Soft seal between the window and the display of a toy robot.
- It keeps dust and stray light off the picture, and cushions the glass when the toy is dropped.
- Window pane: flat, 35.4 by 38 mm, corners R1.5. Positions below are from the pane's centre.
- Display: 31.5 wide by 33.7 high, its centre 0.5 mm lower.
- Lit picture: 27.7 mm square, its centre 0.9 mm higher. Nothing may cover it.
- The closed gap between pane and display is 1.0 mm.
- It has to stay in place on the pane while the display is laid in.
- Indoor use; 50,000 a year.

A seal across a fixed gap has to start thicker than the gap. I take 1.5 mm foam, which the 1.0 mm gap squeezes by a third, so it presses on the glass all round and takes up small errors in height. Adhesive backing holds it on the pane during assembly.

The outline copies the pane, so the pane's edges align it. The opening is 28.7 mm square and sits 0.9 mm above centre with the picture, which leaves 0.5 mm on every side for placing errors. The foam then overlaps the display by 1.4 mm at the sides and 1.1 mm at the top, its narrowest place.

It is a flat shape with one hole, so a steel-rule die cuts it from sheet in one stroke.

The model, in CadQuery:

```python
"""Display gasket."""

import cadquery as cq

FOAM = 1.5
SCREEN_Z = 81.9
PANE_W = 35.4
PANE_H = 38.0
PANE_Z = 81.0
ACTIVE = 27.7

window = (
    cq.Workplane("XY")
    .center(0, SCREEN_Z - PANE_Z)
    .rect(ACTIVE + 1, ACTIVE + 1)
    .extrude(FOAM)
    .edges("|Z")
    .fillet(0.6)
)

gasket = (
    cq.Workplane("XY")
    .rect(PANE_W, PANE_H)
    .extrude(FOAM)
    .edges("|Z")
    .fillet(1.5)
    .cut(window)
)

result = gasket
```
